Inside a robot's wrist, a short shaft takes the drive from a mitre gear to the wave generator of the last axis. Positions run along the shaft from the point where the two gears' axes cross:

- mitre gear, bore 8, hub ending at 23, M4 set screw at 19
- 688 bearings, bore 8, inner ring 10.6 across, at 24 to 29 and 59 to 64
- a loose sleeve between their inner rings, and a loose spacer from 64 to 68
- wave generator, with an 8 mm bore that has a 0.5 mm flat, from 68 to a closed end at 78; that end lets an M4 screw through

The screw must clamp generator, spacer, bearings and sleeve as one stack. Keep 8 mm clear of the crossing point for the other gear's shaft. Peak torque is 0.46 N m, at up to 5,900 rpm. Yearly need: 200.

The bores set the diameter at 8 mm. Torsion is only 16 × 460 / (π × 8³), about 5 MPa, so plain C45 is enough.

The stack needs something to pull against. A collar 10 mm across and 1 mm long, at 23 to 24, backs the first bearing's inner ring and stays inside its 10.6 mm shoulder. The gear's hub stops on its other face.

The shaft runs from 10 to 77.5 mm. It ends 0.5 mm short of the generator's closed end, so the M4 screw clamps the stack before the shaft bottoms. The thread is 9 mm deep.

Both ends have flats 0.5 mm deep. One is 12 mm long, under the gear's set screw; the other is 10 mm long and drives the generator. The shaft is turned, the flats are milled, and the 8 mm lengths are ground last, because bearings and generator need a close fit at this speed.

CAD program (FreeCAD, mm):

```python
"""J6 shaft, the last axis's. z = 0 is its end in the mitre gear, 10 mm from the point where the gears' axes cross; z runs toward the wave generator."""

import FreeCAD as App
import Part
from FreeCAD import Vector

LEAD = 0.3  # lead-in chamfer
POINT = 0.3  # height of a 118 degree drill point, in diameters
PITCH = 0.7
TAP_DRILL = 3.3
TAP_D, TAP_DEPTH = 4, 9

SHAFT_FLAT = 0.5
MITRE_BACK = 23
SHAFT_D, SHAFT_TIP = 8, 10
COLLAR_D, COLLAR_L = 10, 1
COLLAR_Z = MITRE_BACK - SHAFT_TIP
LENGTH = COLLAR_Z + COLLAR_L + 53.5
J6_FLATS = (12, 10)


def spun(profile):
    """A solid of revolution about the z axis from (r, z) points."""
    points = [Vector(r, 0, z) for r, z in profile]
    face = Part.Face(Part.makePolygon(points + points[:1]))
    return face.revolve(Vector(0, 0, 0), Vector(0, 0, 1), 360)


def flat_on(d, z0, z1):
    """What a flat takes off a shaft, on its +y side."""
    return Part.makeBox(d, d, z1 - z0, Vector(-d / 2, d / 2 - SHAFT_FLAT, z0))


r, collar_r = SHAFT_D / 2, COLLAR_D / 2
shaft = spun([
    (0, 0),
    (r - LEAD, 0),
    (r, LEAD),
    (r, COLLAR_Z),
    (collar_r - LEAD, COLLAR_Z),
    (collar_r, COLLAR_Z + LEAD),
    (collar_r, COLLAR_Z + COLLAR_L - LEAD),
    (collar_r - LEAD, COLLAR_Z + COLLAR_L),
    (r, COLLAR_Z + COLLAR_L),
    (r, LENGTH - LEAD),
    (r - LEAD, LENGTH),
    (0, LENGTH),
])

# How deep the drill's full diameter goes ahead of a tap
deep = TAP_DEPTH + 3 * PITCH
tapped_hole = spun([
    (0, LENGTH),
    (0, LENGTH - deep - POINT * TAP_DRILL),
    (TAP_DRILL / 2, LENGTH - deep),
    (TAP_DRILL / 2, LENGTH - TAP_DEPTH),
    (TAP_D / 2, LENGTH - TAP_DEPTH),
    (TAP_D / 2, LENGTH),
])

part = shaft.cut(tapped_hole)
part = part.cut(flat_on(SHAFT_D, 0, J6_FLATS[0]))
part = part.cut(flat_on(SHAFT_D, LENGTH - J6_FLATS[1], LENGTH))

result = part
Part.show(result)
```
